- Holds a small gearmotor flat on a circuit board, against torque, lift and pull along its shaft.
- Datum: board surface under the motor's axis; x toward the wheel, zero at the line of the two larger holes.
- Motor: 12 wide, 10 high. Its round-sided can runs from x = -9.5 to 4.5. A square gearbox plate, 12 x 10, fills 4.5 to 5.3, and the next plate starts at 6.6.
- Board: 1.6 thick, ends at x = 6.5. Holes of 2.2 at (0, ±10.5) and 1.7 at (-2.8, ±7.4).
- Wheel: its tyre starts at x = 8, its middle is at 17.5.
- Loads: 0.04 N m about the shaft; 30 N upward at the wheel's middle.
- Must not fit the wrong way round.
- Indoors, 0 to 50 °C. 20,000 a year.

With 30 N at the wheel the motor tips about the can's inner end. The fastenings hold 30 × 27 / 9.5 = 85 N, or 43 N each. Two M2 screws from below do that, into steel nuts, since threads in the plastic would wear at each repair.

At 20,000 a year I mould it in ABS, as a saddle with walls of 1.3 to 1.5 mm and an ear each side. The ears are 3.6 high with a 2 mm floor under the nut. Three small ribs in each pocket grip the nut during assembly.

The tunnel is 9.8 high over a 10 mm motor, so the screws close a 0.2 mm gap and squeeze it. The gearbox plate sits in a 1 mm groove between the can's shoulders and two 0.6 mm ribs, which stops it sliding out. Draft added past the board's edge would take the ribs' feet to x = 6.65, 0.05 mm past the start of the next plate, and the motor would go in only by using up half of its 0.1 mm play. So the feet end at 6.5, level with the board and 0.1 mm short of that plate.

Pegs of 1.6 enter the smaller holes. They lie to one side of the screws, so the clamp fits one way only. Drafts of 2 and 3.5 degrees outside and 0.6 in the tunnel free it from a mould without slides. Without draft, the ribs' faces toward the gearbox plate would scuff over their 9.8 mm. They lean 0.5 degrees, which makes the groove 0.09 mm wider at the feet.

CAD program (build123d, mm):

```python
"""Motor clamp."""

import math
from build123d import *

MOTOR_W = 12
MOTOR_H = 10
GEARBOX_L = 9
MOTOR_FACE_X = 39
PLATE_SPANS = {"rear": (-GEARBOX_L, -8.2), "middle": (-6.9, -6.2), "front": (-1, 0)}
M2_HOLE = 2.2
CLAMP_X0, CLAMP_X1, CLAMP_SCREW_X, CLAMP_SCREW_Y = 20.5, 31.85, 25.5, 10.5  # draft adds 0.15 at each end's foot, which brings the outer one to the board's edge
CLAMP_WALL, CLAMP_PLAY, CLAMP_NIP, CLAMP_DRAFT, CLAMP_END_DRAFT = 1.5, 0.1, 0.2, 2, 3.5
EAR_W, EAR_END, EAR_H, EAR_FLOOR, NUT_POCKET_AF = 7.6, 14, 3.6, 2, 4.15
NUT_RIB_R, NUT_RIB_IN, NUT_LEAD_IN = 0.4, 0.17, 0.3  # three ribs grip each nut in its pocket
PEG_AT = (-2.8, 7.4)
PEG_D = 1.6
PEG_L = 1.6
CLAMP_SLIT_W, CLAMP_SLIT_H = 1.2, 7.2
KEY_IN, KEY_DRAFT = 0.6, 0.5  # ribs behind which the gearbox's rear plate sits
BASE = (Align.CENTER, Align.CENTER, Align.MIN)
HANGING = (Align.CENTER, Align.CENTER, Align.MAX)


def both_sides(half):
    return [*half, *((-x, *rest) for x, *rest in reversed(half))]


CLAMP_SPAN = (CLAMP_X0 - CLAMP_SCREW_X, CLAMP_X1 - CLAMP_SCREW_X)


def clamp_tunnel():
    """The room for the motor: the can's arch, the gearbox's square, the two keys, and a slit in each wall."""
    top, w, lean = MOTOR_H - CLAMP_NIP, MOTOR_W / 2 + CLAMP_PLAY, 0.1
    plate = [MOTOR_FACE_X - CLAMP_SCREW_X + z for z in PLATE_SPANS["rear"]]
    shoulder, key = plate[0] - CLAMP_PLAY, plate[1] + CLAMP_PLAY
    with BuildPart() as room:
        for x0, x1, half, corner_cut in ((CLAMP_SPAN[0] - 1, shoulder, w, 1.6), (shoulder, key + 1, w, 0), (plate[1], CLAMP_SPAN[1] + 1, w - KEY_IN, 0)):
            with BuildSketch(Plane.YZ.offset(x0)) as section:
                Polygon(*both_sides([(half + lean, 0), (half, top)]), align=None)
                if corner_cut:
                    chamfer(section.vertices().group_by(Axis.Y)[-1], corner_cut)
                else:
                    fillet(section.vertices().group_by(Axis.Y)[-1], 0.6)
            extrude(amount=x1 - x0)
            if x0 == shoulder:  # the groove ends at the ribs' leaning faces, wider toward the feet
                with BuildSketch(Plane.XZ):
                    Polygon((key + top * math.tan(math.radians(KEY_DRAFT)), 0), (key + 2, 0), (key + 2, top), (key, top), align=None)
                extrude(amount=2 * w, both=True, mode=Mode.SUBTRACT)
        with BuildSketch():
            Rectangle(CLAMP_SLIT_W, 2 * (w + CLAMP_WALL + 2 * lean))
        extrude(amount=CLAMP_SLIT_H, taper=0.6)
    return room.part


def clamp_blank():
    height, half = MOTOR_H - CLAMP_NIP + CLAMP_WALL, MOTOR_W / 2 + CLAMP_PLAY + CLAMP_WALL + 0.1
    with BuildPart() as clamp:
        for z in (0, height):
            with BuildSketch(Plane.XY.offset(z)):
                with Locations((sum(CLAMP_SPAN) / 2, 0)):
                    Rectangle(CLAMP_X1 - CLAMP_X0 + 0.3 - 2 * z * math.tan(math.radians(CLAMP_END_DRAFT)), 2 * (half - z * math.tan(math.radians(CLAMP_DRAFT))))
        loft(ruled=True)
        fillet(clamp.edges().group_by(Axis.Z)[-1].filter_by(Axis.X), 1)
        with BuildSketch():
            RectangleRounded(EAR_W, 2 * EAR_END, 2.5)
        extrude(amount=EAR_H, taper=CLAMP_DRAFT)
    return clamp.part


screws, rib_h = [(0, side * CLAMP_SCREW_Y) for side in (1, -1)], EAR_H - EAR_FLOOR - 2 * NUT_LEAD_IN
with BuildPart() as clamp:
    add(clamp_blank())
    add(clamp_tunnel(), mode=Mode.SUBTRACT)
    with BuildSketch(Plane.XY.offset(EAR_FLOOR)):
        with Locations(*screws):
            RegularPolygon(NUT_POCKET_AF / 2, 6, major_radius=False)
    extrude(amount=EAR_H - EAR_FLOOR, mode=Mode.SUBTRACT)
    with BuildSketch(Plane.XY.offset(EAR_H - NUT_LEAD_IN)):
        with Locations(*screws):
            RegularPolygon(NUT_POCKET_AF / 2, 6, major_radius=False)
    extrude(amount=NUT_LEAD_IN, taper=-45, mode=Mode.SUBTRACT)
    with Locations(*[(x, y, EAR_FLOOR) for x, y in screws]):
        with PolarLocations(NUT_POCKET_AF / 2 - NUT_RIB_IN + NUT_RIB_R, 3, start_angle=90):
            Cylinder(NUT_RIB_R, rib_h, align=BASE)
            with Locations((0, 0, rib_h)):
                Cone(NUT_RIB_R, NUT_RIB_R / 2, NUT_LEAD_IN, align=BASE)
    with Locations(*screws):
        Hole(M2_HOLE / 2)
    with Locations(*[(PEG_AT[0], side * PEG_AT[1]) for side in (1, -1)]):
        Cylinder(PEG_D / 2, PEG_L, align=HANGING)
    chamfer(clamp.edges().group_by(Axis.Z)[0], 0.3)

result = clamp.part
```
